A small switch box sits beside the throttle lever of an outdoor machine. We need its front and top, which carry the radio's on-off switch.

Take the foot of the front face, at the middle of its width, as zero. The two side sheets stand 184 mm apart. Their edge rises 100 upright, then slopes back and up at 35 degrees to a depth of 75. A back sheet closes the rear, and the bottom is open for wiring.

The switch has a 12 mm threaded neck and a body 18 × 30, 22 deep behind the panel. It belongs on the slope, 22 up from the front edge and 20 off the middle, on the side away from the lever.

Loads are only a thumb, the odd knock and engine vibration, but rain falls straight on it. 60 a year.

Rain decides the layout. If front and top were two pieces, a seam would run along the upper front edge, just below the switch. One sheet folded there has none, and water runs off the slope and down the front.

I use 2 mm S235, laser-cut and folded once through 55 degrees, with an outside radius of 4. It is stiff enough for a thumb at this size and thick enough to weld to the side sheets without burning through. At 184 wide it fits between them, so their edges cover its ends.

The switch hole is 12.2 across, cut square to the slope. At 20 off the middle, the 30 mm wide body stays well clear of the side sheet, and the nut sits on flat metal beyond the bend.

The part in build123d (millimetres):

```python
"""Console hood. Front and sloping top in one sheet; the origin is at the foot of its outer face."""

import math
from build123d import *

STAND_Y = 213
CONSOLE_X, CONSOLE_Y, CONSOLE_FRONT, CONSOLE_SLOPE, CONSOLE_T = (1357, 1432), (STAND_Y + 4, 405), 100, 35, 2
SWITCH_AT, SWITCH_HOLE = (22, 20), 12.2  # up the slope, and from the console's middle
CUT = Mode.SUBTRACT


def extent(limits):
    return limits[1] - limits[0]


CONSOLE_RISE = extent(CONSOLE_X) * math.tan(math.radians(CONSOLE_SLOPE))
SLOPE = Location((0, 0, CONSOLE_FRONT), (0, CONSOLE_SLOPE, 0))  # the hood's outer face; -x runs up it

with BuildPart() as hood:
    with BuildSketch(Plane.XZ):
        with BuildLine() as line:
            FilletPolyline((0, 0), (0, CONSOLE_FRONT), (-extent(CONSOLE_X), CONSOLE_FRONT + CONSOLE_RISE), radius=2 * CONSOLE_T)
            offset(amount=CONSOLE_T, side=Side.LEFT)
        make_face()
    extrude(amount=extent(CONSOLE_Y) / 2 - CONSOLE_T, both=True)
    with Locations(SLOPE * Pos(-SWITCH_AT[0], SWITCH_AT[1], 0)):
        Cylinder(SWITCH_HOLE / 2, 10, mode=CUT)

result = hood.part
```
